Wires enter a robot's hollow forearm along its roll axis and twist by 180° each way as it turns. A small support must hold the far end of that twisting length still, so that the leads beyond it to two motors do not move. The bundle is about 9 mm thick and should be tied on the axis, 19 mm ahead of an M4 thread. That thread is in an outer face 46 mm to the right of the axis and 10 mm below it. An opening 45 mm high, centred on the axis, starts 14 mm ahead of the thread and leads inside; a wall stands 8 mm behind the thread, and the nearest motor 47 mm ahead. The only load is the pull of the twisting wires. Each robot needs one, 300 a year.

The thread is outside and the bundle inside, so the stay is an angle: a 26 mm foot on the outer face, and a 58 mm leg that enters through the opening. The leg ends 10 mm past the roll axis, which leaves metal on both sides of the cable tie.

The hole is 20 mm from the bend's outer corner. That puts the leg 18 to 20 mm ahead of the thread, inside the opening, and leaves 6 mm behind the hole, short of the wall. The strip is 10 mm wide, so its upper edge lies 5 mm below the axis and the 9 mm bundle rests on it almost centred. But that edge is only 2 mm thick, and the tie presses the wires onto it: if it were sharp, their twisting could cut the insulation. The strip's long edges are therefore rounded to 0.5 mm, and the designer of the leads is asked for a wrap of 1 mm rubber, 15 mm wide, round the bundle under the tie; its centre then lies 0.5 mm above the axis. On a smooth leg only friction would keep the tie from sliding, so the lower edge has a notch for it on the roll axis, centred 48 mm from the bend's outer corner. The notch is 6 mm wide, for a 4.8 mm tie, and 1.5 mm deep, and its floor is rounded like the long edges, to spare the tie.

Wire pull is light. DC01 sheet of 2 mm, laser cut, rounded at its edges while flat and bent once at a 2 mm inside radius, is stiff enough; zinc plating keeps it from rusting. One M4 screw holds it.

The part in build123d (millimetres):

```python
"""Fork stay. From the bend's outer corner, at mid-width, X runs to the rear along the foot, Y up, and Z to the left along the leg."""

import math
from typing import NamedTuple
from build123d import *

COARSE = {3: 0.5, 4: 0.7, 5: 0.8, 6: 1, 8: 1.25, 10: 1.5, 16: 2}
LEAD_IN = 0.5  # chamfer of bores and spigots
DRILL_POINT = 140


class Holes(NamedTuple):
    """Like holes in the face that looks toward side; spots are in the two other coordinates."""
    side: str
    level: float
    spots: list
    d: float
    depth: float
    kind: str = "through"  # or tapped, tapped through (no pilot beyond the thread), reamed, bored (with a lead-in), seat (flat-bottomed), cored, notch (from spot to spot)
    fine: float = 0

    @property
    def pitch(self):
        return self.fine or COARSE[self.d]

    @property
    def floor(self):
        return self.level - int(self.side[0] + "1") * self.depth

    @property
    def pilot(self):
        """Diameter and depth of the drill that goes before a tap or a reamer."""
        if self.kind == "reamed":
            return self.d - (0.2 if self.d < 13 else 0.5), self.depth + 1.5
        return round(self.d - self.pitch + 0.01, 1), self.depth + 3 * self.pitch


STAY_W, STAY_T, STAY_FOOT, STAY_HOLE = 10, 2, 26, 20
FORK_STAY_L = 58
EDGE_ROUND = 0.5  # on the edges that wires and tie press on
TIE_NOTCH_W, TIE_NOTCH_DEPTH, TIE_NOTCH_Z = 6, 1.5, FORK_STAY_L - 10  # in the leg's lower edge, on the roll axis


def spot(axis, level, u=0, v=0):
    return Vector({"X": (level, u, v), "Y": (u, level, v), "Z": (u, v, level)}[axis[-1]])


def site(side, level, u=0, v=0):
    """The plane at a spot of a face that looks toward side."""
    return Plane(spot(side, level, u, v), x_dir=spot(side, 0, 1, 0), z_dir=spot(side, int(side[0] + "1")))


def across(axis, level):
    return Plane(spot(axis, level), x_dir=spot(axis, 0, 1, 0), z_dir=spot(axis, -1 if axis == "Y" else 1))


def outline(points):
    """A polygon; a third number rounds that corner."""
    turn = sum(a[0] * b[1] - a[1] * b[0] for a, b in zip(points, points[1:] + points[:1]))
    with BuildSketch() as sketch:
        Polygon(*[p[:2] for p in (points if turn > 0 else points[::-1])], align=None)
        for p in points:
            if len(p) > 2 and p[2]:
                fillet(sketch.vertices().sort_by_distance((*p[:2], 0))[0], p[2])
    return sketch.face()


def pad(axis, sketch, start, end, mode=Mode.ADD):
    """Extrudes a sketch along an axis, between two levels."""
    return extrude(across(axis, start) * sketch, amount=end - start, dir=spot(axis, 1), mode=mode)


def turned(axis, profile, centre=(0, 0), mode=Mode.ADD):
    """Revolves (radius, level) points about an axis through centre."""
    plane = site("+" + axis, 0, *centre)
    return revolve(plane.location * (Plane.XZ * outline(profile)), Axis(plane.origin, plane.z_dir), mode=mode)


def drilled(*patterns):
    for h in patterns:
        r = h.d / 2
        wall = [(r + LEAD_IN, 0), (r, -LEAD_IN), (r, -h.depth)] if h.kind == "bored" else [(r, 0), (r, -h.depth)]
        end = [(0, -h.depth)]
        if h.kind in ("tapped", "reamed"):
            d, deep = h.pilot
            end = [(d / 2, -h.depth), (d / 2, -deep), (0, -deep - d / 2 / math.tan(math.radians(DRILL_POINT / 2)))]
        tool = turned("Z", [(0, 0), *wall, *end], mode=Mode.PRIVATE)
        with Locations(*seats(h)):
            add(tool, mode=Mode.SUBTRACT)


def seats(holes, above=0):
    return [site(holes.side, holes.level, *p).offset(above).location for p in holes.spots]


def angle_section(leg, foot, t):
    """Sheet bent once at a radius of one thickness; the outer corner is the origin."""
    return outline([(0, 0, 2 * t), (foot, 0), (foot, t), (t, t, t), (t, leg), (0, leg)])


def tie_notch():
    """What the notch takes from the leg's section; it also rounds the edges of the notch's floor."""
    low, floor = -STAY_W / 2 - 1, TIE_NOTCH_DEPTH - STAY_W / 2
    return outline([(-1, low), (STAY_T + 1, low), (STAY_T + 1, 0), (STAY_T, 0), (STAY_T, floor, EDGE_ROUND), (0, floor, EDGE_ROUND), (0, 0), (-1, 0)])


length = FORK_STAY_L

with BuildPart() as stay:
    pad("Y", angle_section(length, STAY_FOOT, STAY_T), -STAY_W / 2, STAY_W / 2)
    fillet(stay.edges().group_by(SortBy.LENGTH)[-1], EDGE_ROUND)  # the leg's long edges; the rounding runs on round the bend and along the foot
    pad("Z", tie_notch(), TIE_NOTCH_Z - TIE_NOTCH_W / 2, TIE_NOTCH_Z + TIE_NOTCH_W / 2, Mode.SUBTRACT)
    drilled(Holes("+Z", STAY_T, [(STAY_HOLE, 0)], 4.5, STAY_T))

result = stay.part
```
